For setting up a grinder, a hand dial moves the table through gears, and this part under the table turns their rotation into travel, about 60 mm for each turn of a 19-tooth pinion. It meshes from above with an idler of 54 teeth, module 1, 20 degrees and 16 mm wide, whose axis lies 38 mm below the ways; the table's flat underside is 3 mm above the ways, and over the 250 mm of travel the mesh wanders from 355 to 605 mm from the left end of the 615 mm long table. Three M5 x 50 screws hold the part from above, with 43 mm of table under their heads; they stand 350.5, 472 and 593.5 mm from that end, over the middle of the idler's width. A groove in the bed, 20 mm wide and 16 mm deep, gives it room, the hand's 3 N·m at the pinion is an estimate still to be tested, the gears also run along under power at up to 100 mm/s, and 20 are needed a year.

The rack must stay in mesh over the whole 250 mm, by hand and under power. I mill it from C45 flat bar, 283 mm long, and cut the teeth in the same piece.

It reaches 25 mm past the mesh at one end of the travel and 8 mm at the other, and stops 1.5 mm short of the table's end. The length holds 90 whole teeth, and each end falls in the floor of a gap, so no thin part-tooth is left to break off.

The idler's pitch radius is 27 mm, so the pitch line lies 38 − 27 = 11 mm below the ways. With the teeth's tips at 12 mm the bar is 15 mm high and clears the groove's floor by 4 mm. Its width matches the idler's 16 mm. The hand puts 3 N·m / 9.5 mm = 316 N on the teeth, 20 N per millimetre of width, which needs no hardening.

Three tapped M5 holes from above end about 2 mm short of the tooth gaps.

The model, in FreeCAD:

```python
"""Table rack."""

import math

import FreeCAD as App
import Part
from FreeCAD import Vector

PITCH = {3: 0.5, 4: 0.7, 5: 0.8, 6: 1, 8: 1.25, 10: 1.5, 12: 1.75, 16: 2}


def polar(radius, angle, centre=(0, 0)):
    return (centre[0] + radius * math.cos(math.radians(angle)), centre[1] + radius * math.sin(math.radians(angle)))


def tapped(d, length, grip, places):
    """The tapped holes, blind: two pitches past the tip, and drilled two more."""
    r, pitch = d / 2, PITCH[d]
    deep = math.ceil(length - grip + 2 * pitch)
    holes = []
    for place in places:
        top = place - Vector(0, 0, grip)
        thread = Part.makeCylinder(r, deep, top, Vector(0, 0, -1))
        core = Part.makeCylinder(r - pitch / 2, deep + 2 * pitch, top, Vector(0, 0, -1))
        holes.append(thread.fuse(core))
    return holes


BED_H = 935
AXIS_Y = 250
TABLE = Vector(520, AXIS_Y, BED_H)  # the table's left end, on the ways
TABLE_Z = (3, 57)
MODULE, PINION_TEETH, IDLER_TEETH = 1, 19, 54  # 60 of travel a turn
PINION_R, IDLER_R = MODULE * PINION_TEETH / 2, MODULE * IDLER_TEETH / 2
RACK_X, RACK_Y, RACK_LINE = (330.5, 613.5), (-138, -122), -11  # 90 whole teeth: each end lies in the floor of a gap
DIAL = Vector(996, 0, 864)
MESH_ANGLE = 180 - math.degrees(math.asin((BED_H + RACK_LINE - IDLER_R - DIAL.z) / (PINION_R + IDLER_R)))
IDLER_X, IDLER_Z = polar(PINION_R + IDLER_R, MESH_ANGLE, (DIAL.x, DIAL.z))
IDLER_PHASE = MESH_ANGLE + 180 + 180 / IDLER_TEETH
RACK_GAP_X = RACK_X[0] + (IDLER_X - TABLE.x + IDLER_R * math.radians(90 - IDLER_PHASE) - RACK_X[0]) % (math.pi * MODULE)  # the first gap
RACK_GAPS = int((RACK_X[1] - RACK_GAP_X) / (math.pi * MODULE)) + 1
RACK_SCREWS = [Vector(x, sum(RACK_Y) / 2, TABLE_Z[0] + 43) for x in (RACK_X[0] + 20, sum(RACK_X) / 2, RACK_X[1] - 20)]


def rack_gaps(module, places):
    """Gaps of a rack at places (x, z) on its pitch line; they open toward -z."""
    slope, half = math.tan(math.radians(20)), math.pi * module / 4
    corners = [(side * (half - v * slope), v) for side, v in ((-1, -1.5 * module), (1, -1.5 * module), (1, 1.25 * module), (-1, 1.25 * module))]
    gaps = []
    for x, z in places:
        points = [Vector(x + u, RACK_Y[0], z + v) for u, v in corners]
        face = Part.Face(Part.makePolygon(points + points[:1]))
        gaps.append(face.extrude(Vector(0, RACK_Y[1] - RACK_Y[0], 0)))
    return gaps


bottom = RACK_LINE - MODULE
rack = Part.makeBox(RACK_X[1] - RACK_X[0], RACK_Y[1] - RACK_Y[0], TABLE_Z[0] - bottom, Vector(RACK_X[0], RACK_Y[0], bottom))
rack = rack.cut(rack_gaps(MODULE, [(RACK_GAP_X + k * math.pi * MODULE, RACK_LINE) for k in range(RACK_GAPS)]))
rack = rack.cut(tapped(5, 50, 43, RACK_SCREWS))

result = rack
Part.show(result)
```
